A cooled laser package in a transceiver gives off about 0.6 W, and its heat has to cross a gap to the metal housing. This part fills that gap. Each transceiver has two, one above and one below the package, so we need 200,000 a year.

Each of these two faces of the package is 7.4 mm long and 5.1 mm wide, and the metal surface opposite is 0.75 mm from the face. The upper surface is the floor of a recess with the same outline and corners of 0.5 mm radius. The gap can vary a little with casting tolerances, and the package must not be pushed out of line. Allow no more than 10 K across one part if it has to carry all the heat. It must stay in place by itself while the unit is assembled upside down. Case temperature is 0 to 70 °C.

A hard shim would not follow casting errors and paste would be messy near optics. Soft filled silicone sheet, 3 W/mK, takes up the variation and sticks by its own tack.

The pad is 1.0 mm thick and is squeezed by a quarter to fill the 0.75 mm gap, so it stays in contact if the gap grows a little. Using the same pad above and below balances the force on the package.

It measures 6.8 × 4.5 mm, which leaves 0.3 mm all round for most of the silicone's spread; the rest bulges past the package's edge. The corners have the recess's 0.5 mm radius. Resistance is 0.00075 / (3 × 30.6×10⁻⁶) = 8 K/W, so 0.6 W through one pad costs about 5 K.

The plain outline is cut from sheet with a steel-rule die, which costs little.

The model, in CadQuery:

```python
"""Thermal pad."""

import cadquery as cq

LASER_L = 7.4
LASER_W = 5.1
PAD_T = 1

result = (
    cq.Workplane("XY")
    .rect(LASER_L - 0.6, LASER_W - 0.6)
    .extrude(PAD_T)
    .edges("|Z")
    .fillet(0.5)
)
```
